Background: a hollow robot joint has a ring motor behind its reducer. One part must join the motor's rotor, the brake's disc and an encoder ring to the reducer's input shaft.

Datum: the input shaft's rear face, measured rearward.

- Input shaft: 34 mm across, with M3 threads on a 27.5 mm circle.
- Motor rotor: bore 40 mm, from 0.5 to 14.5 mm.
- Brake disc: from 20.2 to 22.3 mm. Its eye is 19.1 mm round with two flats 17.6 mm apart, and it must slide along the axis. The brake's body narrows to 22 mm round it.
- Encoder ring: bore 19.05 mm, with its inner step at 30.5 mm.
- A tube, 12.7 mm across, passes through and turns only slowly. Its bearing, 19.05 mm across and 3.97 mm wide, sits at the front.
- Peak motor torque 2.1 N·m, brake 1.5 N·m, up to 3,000 rpm.
- 50 a year.

Every seat here is round and on one axis, so this is a lathe part. At 3,000 rpm low inertia counts, and 6061 is strong enough for 2.1 N·m.

At the front a 3 mm deep cup fits over the input shaft and centres the hub. Three M3 screws hold it through a 6 mm web. Each carries only 2.1 / (3 × 0.01375) = 51 N, which friction between web and shaft takes.

The rotor is bonded on a 39.95 mm seat against a 43 mm collar, which sets its place along the axis. The tube's bearing is pressed into the front face, and nothing in front of it keeps it there. A seat of 19.05 mm, the bearing's own size, wouldn't grip, so it is bored to between 19.03 and 19.04 mm. At 70 °C the aluminium has outgrown the steel by 19.05 × 50 × 0.000011 = 0.01 mm, which can be all of that press, so a thin film of retaining compound goes into the seat too.

Behind the rotor the hub narrows to a 19 mm tail with a 15 mm bore, clear of the slow tube by more than 1 mm. Two milled flats, 17.5 mm apart, drive the brake disc and let it slide. The encoder ring goes on the tail's end.

Three curved pockets between the screws take out metal that carries nothing.

CAD program (build123d, mm):

```python
"""Rotor hub 20. The input shaft's rear face lies at z = -31.5, and rearward is -z."""

import math
from collections import namedtuple
from build123d import *

Gear = namedtuple("Gear", "size od flange pcd holes screw body depth out length bore shaft face out_pcd out_holes out_screw input in_pcd rated peak grams ratio", defaults=[100])
Cup = namedtuple("Cup", "od flange pcd holes screw out face out_pcd out_holes out_screw rated peak ratio")
Motor = namedtuple("Motor", "od stack length gap_d bore rim torque peak grams")
Module = namedtuple("Module", "gear motor can_flange wall_z")
HIP_MOTOR = Motor(85, 13, 24, 63, 51, 2.2, 1.4, 3.9, (334, 120))
MODULES = {
    "32L": Module(Cup(110, 14, 100, 12, 5, 54.5, 84, 57, 12, 5, 178, 300, 120), Motor(85, 23, 34, 63, 51, 2.2, 2.4, 6.7, (461, 191)), 3.5, -46.5),
    32: Module(Cup(110, 14, 100, 12, 5, 54.5, 84, 57, 12, 5, 145, 300, 160), HIP_MOTOR, 3.5, -36.5),
    25: Module(Gear(25, 115, 9, 102, 12, 4, 90, 27.5, 21, 55.5, 29, 35, 76, 57, 12, 4, 42, 35.5, 87, 204, (1428, 420, 200)), HIP_MOTOR, 7, -63),
    20: Module(Gear(20, 95, 8, 84, 12, 3, 74, 25.5, 19, 51.5, 21, 26, 62, 46, 8, 4, 34, 27.5, 40, 82, (938, 276, 120)), Motor(70, 10, 20, 51, 40, 2, 0.75, 2.1, (193, 72)), 5, -61),
    17: Module(Gear(17, 84, 7, 74, 12, 3, 64, 28.5, 20, 56.5, 19, 24, 54, 40, 12, 3, 32, 25.5, 24, 54, (680, 200, 100)), Motor(60, 10, 19, 43, 33, 1.8, 0.5, 1.4, (140, 54)), 5, -64.5),
    14: Module(Gear(14, 69, 7, 63, 8, 2.5, 54, 26, 19, 52.5, 14, 18, 45, 34, 8, 3, 27, 20.5, 7.8, 28, (455, 142, 74)), Motor(50, 8, 16, 35, 26, 1.6, 0.25, 0.7, (85, 33)), 5, -48.5),
}
CUP_SIZES = ("32L", 32)
CUP_STACK_Z = -9.5
CAN_END = 3
CAN_RIM = 2.5
TAIL_D, TAIL_BORE, TAIL_FLATS = 19, 15, 17.5  # the rotor hub's tail carries the brake disc and the code ring
HUB_CUP, HUB_WEB, HUB_POCKETS = 3, 6, {25: (17.4, 12.4, 50), 20: (14.2, 8.6, 44)}  # the pockets: radius, width and angle
TUBE_BEARING = (19.05, 3.97)
TUBE_PRESS = 0.015  # the bearing's seat is this much under its size, within 0.005, and takes retaining compound too
CODE_RING = (30, 18.3, 2.5, 5.5)
RING_GAP = 2
LEAD_IN = 0.5
GLUE_GAP, SLIP = 0.05, 0.05
OVER, UNDER = 0.02, 0.02  # only for the hub of size 14, which is pressed on its shaft
PRESS = OVER + UNDER
CLEAR = {2: 2.4, 2.5: 2.9, 3: 3.4, 4: 4.5, 5: 5.5, 6: 6.6, 8: 8.5}
TOP = Plane.XY
FRONT = Plane.XZ
CUT = Mode.SUBTRACT
CENTRE = ((0, 0),)


def polar(r, angle, x=0, y=0):
    return x + r * math.cos(math.radians(angle)), y + r * math.sin(math.radians(angle))


def bolt_circle(pcd, count, start=0, x=0, y=0):
    return [polar(pcd / 2, start + k * 360 / count, x, y) for k in range(count)]


def outline(*corners):
    """A polygon; a corner (x, y, r) is rounded to r."""
    points, turns = [Vector(c[0], c[1]) for c in corners], []
    for k, (p, corner) in enumerate(zip(points, corners)):
        r = corner[2] if len(corner) > 2 else 0
        a, b = (points[k - 1] - p).normalized(), (points[(k + 1) % len(points)] - p).normalized()
        half = math.radians(a.get_angle(b)) / 2
        turns.append((p + a * (r / math.tan(half)), p + (a + b).normalized() * (r / math.sin(half) - r), p + b * (r / math.tan(half))) if r else (p, None, p))
    edges = []
    for (start, middle, end), following in zip(turns, turns[1:] + turns[:1]):
        edges += [Edge.make_three_point_arc(start, middle, end)] if middle is not None else []
        edges += [Edge.make_line(end, following[0])] if (end - following[0]).length > 1e-6 else []
    return Face(Wire(edges))


def oblong(u0, u1, v0, v1, r=0):
    return outline((u0, v0, r), (u1, v0, r), (u1, v1, r), (u0, v1, r))


def centred(w, h, r=0, u=0, v=0):
    return oblong(u - w / 2, u + w / 2, v - h / 2, v + h / 2, r)


def kidney(r, wide, angle):
    """A slot with round ends, on an arc about +x."""
    a, b, half = polar(r, -angle / 2), polar(r, angle / 2), wide / 2
    arcs = ([polar(r + half, k * angle / 2) for k in (-1, 0, 1)], [polar(half, angle / 2 + 90 * k, *b) for k in (0, 1, 2)],
            [polar(r - half, k * angle / 2) for k in (1, 0, -1)], [polar(half, 90 * k - angle / 2, *a) for k in (2, 3, 4)])
    return Face(Wire([Edge.make_three_point_arc(*arc) for arc in arcs]))


def level(plane, at):
    """The sketch plane moved to that x, y or z."""
    return plane.offset(-at if plane is FRONT else at)


def prism(plane, sketch, start, end, mode=Mode.ADD):
    way = level(plane, end).origin - level(plane, start).origin
    extrude(level(plane, start) * sketch, way.length, way.normalized(), mode=mode)


def turned(profile, plane=TOP, points=CENTRE, mode=Mode.ADD):
    """A profile of (radius, level) corners, revolved about the plane's normal at each point."""
    sign = -1 if plane is FRONT else 1
    solid = Solid.revolve(Plane.XZ * outline(*dict.fromkeys((c[0], sign * c[1], *c[2:]) for c in profile)), 360, Axis.Z)
    add([solid.moved(plane.location * Pos(u, v)) for u, v in points], mode=mode)


def boss(plane, points, d, start, end, mode=Mode.ADD):
    turned([(0, start), (d / 2, start), (d / 2, end), (0, end)], plane, points, mode)


def holes(plane, points, d, start, end):
    boss(plane, points, d, start, end, CUT)


def seat(plane, points, d, start, end):
    """A bore with a lead-in at its start."""
    way = math.copysign(LEAD_IN, end - start)
    turned([(0, start), (d / 2 + LEAD_IN, start), (d / 2, start + way), (d / 2, end), (0, end)], plane, points, CUT)


def input_end(size):
    g = MODULES[size].gear
    return g.out + 1 - g.length


def stack_end(size):
    """The stator stack's face toward the rear."""
    return (CUP_STACK_Z if size in CUP_SIZES else input_end(size) - 2.5) - MODULES[size].motor.stack


def board_z(wall_z):
    return wall_z - CAN_END - CAN_RIM


def hub_tail(wall_z):
    """Where the tail ends, on the step in the code ring."""
    return board_z(wall_z) + RING_GAP + CODE_RING[2]


def tail_profile(seat_r, seat_end, wall_z):
    end = hub_tail(wall_z)
    return [(seat_r, seat_end + LEAD_IN), (seat_r - LEAD_IN, seat_end), (TAIL_D / 2, seat_end), (TAIL_D / 2, end + 0.3), (TAIL_D / 2 - 0.3, end), (TAIL_BORE / 2, end)]


def brake_flats(wall_z, seat_end):
    for side in (-1, 1):
        prism(TOP, centred(20, 4, 0, 0, side * (TAIL_FLATS / 2 + 2)), hub_tail(wall_z), seat_end, CUT)


def hub_screws(size):
    return bolt_circle(MODULES[size].gear.in_pcd, 3)


size = 20

g, m, _, wall_z = MODULES[size]
low, pressed = input_end(size), size == 14
cup, collar, seat_r, seat_end = (g.input + (-2 * PRESS if pressed else SLIP)) / 2, max(g.input, m.bore) / 2 + 1.5, (m.bore - GLUE_GAP) / 2, stack_end(size) - 2
with BuildPart() as hub:
    turned([(TAIL_BORE / 2, low), (cup, low), (cup, low + HUB_CUP - 0.3), (cup + 0.3, low + HUB_CUP), (collar, low + HUB_CUP), (collar, low - 0.5), (seat_r, low - 0.5), *tail_profile(seat_r, seat_end, wall_z)])
    seat(TOP, CENTRE, TUBE_BEARING[0] - TUBE_PRESS, low, low - TUBE_BEARING[1])
    if size in HUB_POCKETS:
        for k in range(3):
            prism(TOP, kidney(*HUB_POCKETS[size]).moved(Rot(0, 0, 120 * k + 60)), seat_end, low - HUB_WEB, CUT)
    if not pressed:
        holes(TOP, hub_screws(size), CLEAR[3], seat_end, low)
        holes(TOP, hub_screws(size), 5.8, seat_end, low - HUB_WEB)
        brake_flats(wall_z, seat_end)

result = hub.part
```
